- Gives a flat nameplate a seat on a round oil tank.
- The nameplate is 100 × 70 × 1 mm. It is held by four 3 mm aluminium rivets, at 84 mm across and 54 mm up and down, measured about its centre.
- The rivets are closed with a tool held behind the seat.
- The tank's outside has a radius of 275 mm. The plate's centre is 800 mm above the tank's lower edge, and its long side runs level round the tank.
- The tank wall may not be pierced, as there is oil behind it.
- It carries only the plate and the odd knock in handling.
- It stands in rain and sun, so water must be able to run out.
- 1,000 a year, without a press tool.

Rivets can't go through the wall, and a flat plate won't lie on a curve. So the seat is a shallow channel whose two legs are welded to the tank.

It is 110 mm wide. With bends of 4 mm outside radius, 102 mm of the face stays flat, enough for the 100 mm nameplate. The face stands 20 mm off the tank. Behind the 2 mm sheet that leaves 18 mm at the middle, where a tool can reach the rivets through the open top and bottom. The same openings let rain drain away. The legs run back 5 mm further than the tank's crown, because the wall curves away beneath them.

The four holes are 3.4 mm, so the rivets still enter if the two hole patterns differ a little.

The load is next to nothing, so 2 mm DC01 sheet will do. It is laser-cut, bent twice, and powder coated with the tank.

The part in build123d (millimetres):

```python
"""Plate bracket. Its origin is on the tank's outside, behind the plate's centre: x runs level, y up and z outward."""

from math import radians, sin, sqrt, tan
from build123d import *

CLEARANCE = {3: 3.4, 4: 4.5, 5: 5.5, 6: 6.6, 8: 9}  # ISO 273 medium, by the screw's size
TANK_R = 275
PLATE_W = 100
PLATE_H = 70
PLATE_OUT = 20
PLATE_BRACKET_T = 2
PLATE_RIVETS = [(x, y) for x in (-42, 42) for y in (-27, 27)]


def outline(points, plane=Plane.XY):
    """A closed outline through (u, v) or (u, v, corner radius)."""
    corners = []
    for before, point, after in zip([points[-1], *points], points, [*points[1:], points[0]]):
        here = Vector(point[:2])
        back, on = (Vector(before[:2]) - here).normalized(), (Vector(after[:2]) - here).normalized()
        radius, half = (point[2] if len(point) > 2 else 0), radians(back.get_angle(on)) / 2
        crown = here + (back + on).normalized() * (radius / sin(half) - radius) if radius else None
        corners.append((here + back * (radius / tan(half)), crown, here + on * (radius / tan(half))))
    with BuildSketch(plane) as sketch:
        with BuildLine():
            for (start, crown, end), following in zip(corners, [*corners[1:], corners[0]]):
                if crown is not None:
                    ThreePointArc(start, crown, end)
                if (following[0] - end).length > 1e-6:
                    Line(end, following[0])
        make_face()
    return sketch.sketch


def strip(points, thick, plane=Plane.XY):
    """The section of bent sheet along a middle line through (u, v) or (u, v, middle radius); bends are one thickness inside unless given."""
    spots = [Vector(p[:2]) for p in points]
    normals = [(b - a).normalized().rotate(Axis.Z, 90) for a, b in zip(spots, spots[1:])]
    sides = {1: [], -1: []}
    for point, spot, first, second in zip(points, spots, [normals[0], *normals], [*normals, normals[-1]]):
        turn = first.cross(second).Z
        radius = point[2] if len(point) > 2 else 1.5 * thick
        for side, edge in sides.items():
            at = spot + (first + second) * (side * thick / 2 / (1 + first.dot(second)))
            edge.append((at.X, at.Y, radius - side * thick / 2 * (1 if turn > 0 else -1) if abs(turn) > 1e-9 else 0))
    return outline(sides[1] + sides[-1][::-1], plane)


def discs(d, places, plane=Plane.XY):
    with BuildSketch(plane) as sketch:
        with Locations(*places):
            Circle(d / 2)
    return sketch.sketch


def saddle(wide, out, thick, radius, pad=0):
    """The section of a channel whose legs stand on the tank, or on a pad."""
    x, foot = (wide - thick) / 2, sqrt((TANK_R + pad) ** 2 - (wide / 2 - thick) ** 2) - TANK_R
    return strip([(-x, foot), (-x, out - thick / 2, radius), (x, out - thick / 2, radius), (x, foot)], thick, Plane.XZ)


with BuildPart() as bracket:
    extrude(saddle(PLATE_W + 10, PLATE_OUT, PLATE_BRACKET_T, 3), PLATE_H / 2, both=True)
    extrude(discs(CLEARANCE[3], PLATE_RIVETS), PLATE_OUT, mode=Mode.SUBTRACT)

result = bracket.part
```
